Yearly need: 240,000. This gear turns a propeller shaft from a small motor at a 4:1 reduction, and it also stops the shaft from being pulled upward by the propeller.

Datum is the shaft's lower end, heights upward. The shaft is knurled to 1.55 mm (-0.01/+0.04) over its first 3.6 mm. A brass bearing flange, 4 mm across, faces down at 4.2 mm; leave 0.15 mm to it with the rotor centred.

The pinion has 12 teeth, module 0.3, 20°, profile shift +0.2. It spans 0.1 to 3.0 mm height at 9.04 mm centres. The motor's underside hangs over the gear from 3.4 mm up. Fixed bosses come within 7.9 mm of the shaft's axis.

Torque reaches 2.1 mN m at up to 9,000 rpm, and lift is about 0.2 N. Every tenth of a gram counts in flight.

Four times 12 teeth gives 48. With a profile shift of -0.2 to pair with the pinion, the tips reach 7.44 mm from the axis, about 0.5 mm inside the bosses.

Acetal suits the 0.29 N tooth force (2.1 / 7.2) and slides well on the brass flange. It is injection moulded, with teeth, web and bore in the same half of the mould so that they stay concentric.

The teeth are 1.3 mm wide, at 1.0 to 2.3 mm height, under the motor and within the pinion's length. Behind them the web is only 0.8 mm thick, with five 2.4 mm holes to save mass. About 0.9 mm of web stays on either side of each hole.

The hub is 3.6 mm across and 4.05 mm long. Its top face carries the lift and leaves the 0.15 mm of float. The bore is 1.48 mm ±0.035, which keeps at least 0.025 mm of grip on the knurl, for torque and lift alike.

CAD program (CadQuery, mm):

```python
"""Main gear. The shaft's lower end, from which the brief measures heights, is at z = 11.6 here."""

import math
import cadquery as cq

WALL = 0.8
RECESS_DRAFT = 10               # degrees
BORE_LEAD = 0.2
TUBE_FOOT = 16.2
MODULE = 0.3
GEAR_TEETH = 48
SHIFT, BACKLASH, PRESSURE_ANGLE = 0.2, 0.08, 20
DEDENDUM = 1.35
GEAR_Z, GEAR_W, GEAR_HUB_D, GEAR_RIM_D = 12.6, 1.3, 3.6, 12
GEAR_HOLES, GEAR_HOLE_D, GEAR_HOLE_R = 5, 2.4, 3.9
SHAFT_Z = 11.6
GEAR_BORE = 1.48
FLANGE_T = 0.4
END_FLOAT = 0.3                                         # the rotor's whole end play, half of it above the hub


def lean(height, angle):
    return abs(height) * math.tan(math.radians(angle))


def polar(radius, angle):
    return radius * math.cos(math.radians(angle)), radius * math.sin(math.radians(angle))


def turned(profile):
    """A solid of revolution about an upright axis, from (radius, z) corners."""
    return cq.Workplane("XZ").polyline(profile).close().revolve(360, (0, 0, 0), (0, 1, 0))


def toothed(plane, teeth, shift):
    """The outline of an involute spur gear, a tooth on +x."""
    alpha, pitch = math.radians(PRESSURE_ANGLE), MODULE * teeth / 2
    base, tip, root = pitch * math.cos(alpha), pitch + MODULE * (1 + shift), pitch - MODULE * (DEDENDUM - shift)
    thick = MODULE * (math.pi / 2 + 2 * shift * math.tan(alpha)) - BACKLASH / 2

    def half_angle(r):
        roll = math.acos(min(base / r, 1))
        return math.degrees(thick / (2 * pitch) + math.tan(alpha) - alpha - math.tan(roll) + roll)

    step = 360 / teeth
    middle = (base + tip) / 2
    outline = plane.moveTo(*polar(base, -half_angle(base)))
    for k in range(teeth):
        here, following = k * step, (k + 1) * step
        outline = (
            outline
            .threePointArc(polar(middle, here - half_angle(middle)), polar(tip, here - half_angle(tip)))
            .lineTo(*polar(tip, here + half_angle(tip)))
            .threePointArc(polar(middle, here + half_angle(middle)), polar(base, here + half_angle(base)))
            .lineTo(*polar(root, here + half_angle(root)))
            .lineTo(*polar(root, following - half_angle(root)))
        )
        if k < teeth - 1:
            outline = outline.lineTo(*polar(base, following - half_angle(base)))
    return outline.close()


hub_top = TUBE_FOOT - FLANGE_T - END_FLOAT / 2
gear_plane = cq.Workplane("XY", origin=(0, 0, GEAR_Z))

recess = turned([
    (0, GEAR_Z + WALL),
    (GEAR_RIM_D / 2, GEAR_Z + WALL),
    (GEAR_RIM_D / 2 + lean(GEAR_W - WALL, RECESS_DRAFT), GEAR_Z + GEAR_W),
    (0, GEAR_Z + GEAR_W),
])
hub = turned([
    (0, SHAFT_Z),
    (GEAR_HUB_D / 2 - 0.05, SHAFT_Z),
    (GEAR_HUB_D / 2, GEAR_Z),
    (GEAR_HUB_D / 2, GEAR_Z + WALL),
    (GEAR_HUB_D / 2 - 0.05, hub_top),
    (0, hub_top),
])
holes = gear_plane.polarArray(GEAR_HOLE_R, 0, 360, GEAR_HOLES).circle(GEAR_HOLE_D / 2).extrude(GEAR_W)

gear = toothed(gear_plane, GEAR_TEETH, -SHIFT).extrude(GEAR_W).cut(recess).union(hub).cut(holes)
gear = gear.faces(">Z").workplane(origin=(0, 0, hub_top)).hole(GEAR_BORE)
gear = gear.faces(">Z").edges(cq.selectors.RadiusNthSelector(0)).chamfer(BORE_LEAD)

result = gear
```
